Could you draw a recessed hand grip for a service hatch? The hatch is a 2 mm aluminium sheet with a window of 32.4 x 42.4 mm, corner radius 3, and the grip is bonded into it.

What makes it awkward is the headroom. To come off, the hatch is lifted until the grip's underside clears a wall whose top edge is level with the hatch's upper face, then slid sideways under a frame 8 mm above that face. So the grip's depth below the face and its height above it must add up to less than 8 mm. Fingertips still need something to hook under.

The hatch weighs 0.4 kg; count on a 20 N pull. Fifty a year, dry indoor use.

I split the 8 mm into 5.5 below the hatch's face and 1.6 above it, 1.2 of nylon and 0.4 of tape. That makes 7.1 in all, which leaves 0.9 mm for the hand to get the lift right.

A body of 32 x 42 mm fills the window with 0.2 mm of glue gap, and a rim 4 mm wide all round rests on the sheet and gives the bond its area. Walls and floor are 1.5 mm, so the pocket is 4 mm deep under the sheet's top face.

Along one long side a lip 1.2 mm thick reaches 7.5 mm over the pocket and holds a pull loop. Treated as a plain cantilever, 39 mm wide less 12 for the loop's slot, it sees about 23 MPa at 20 N, which PA12 carries. The lip is an undercut that would need a slide in a mould. Sintered from nylon powder it costs no tool, and 50 a year wouldn't repay one.

The lip alone would miss the hold for fingertips: the gap under it is 4 mm high and a fingertip is about 10 mm thick, so little more than the nails get under. The headroom leaves no room for a pocket that deep. So the lip has a slot of 12 x 2 mm along its root for a loop of 10 mm tape, 0.4 mm thick, that takes a finger. Before the grip is bonded in, the tape is threaded through the slot and round the lip's free edge, then sewn into a loop 40 mm long when laid flat. One layer of it stays on top of the lip. Once the hatch's edge is over the wall, the hand takes the hatch there, and the loop folds flat into the pocket before the grip goes under the frame.

The model, in build123d, without the tape:

```python
"""Hatch grip."""

from build123d import *

GRIP_SIZE = (32, 42)
GRIP_DEPTH = 5.5
GRIP_RIM = 4
LOOP_SLOT = (2, 12)  # for a pull loop of 10 mm tape


def block(x, y, z):
    """A box between two values on each axis."""
    with BuildPart() as body:
        with Locations((min(x), min(y), min(z))):
            Box(*(abs(b - a) for a, b in (x, y, z)), align=(Align.MIN,) * 3)
    return body.part


w, h = GRIP_SIZE
with BuildPart() as grip:
    with BuildSketch():
        RectangleRounded(w + 2 * GRIP_RIM, h + 2 * GRIP_RIM, 2)
    extrude(amount=1.2)
    with BuildSketch():
        RectangleRounded(w, h, 3)
    extrude(amount=-GRIP_DEPTH)
    with BuildSketch(Plane.XY.offset(1.5 - GRIP_DEPTH)):
        RectangleRounded(w - 3, h - 3, 1.5)
    extrude(amount=GRIP_DEPTH, mode=Mode.SUBTRACT)
    add(block((w / 2 - 9, w / 2), (-h / 2, h / 2), (0, 1.2)))  # the lip over the pocket
    add(block((w / 2 - 1.5 - LOOP_SLOT[0], w / 2 - 1.5), (-LOOP_SLOT[1] / 2, LOOP_SLOT[1] / 2), (0, 1.2)), mode=Mode.SUBTRACT)  # along the lip's root

result = grip.part
```
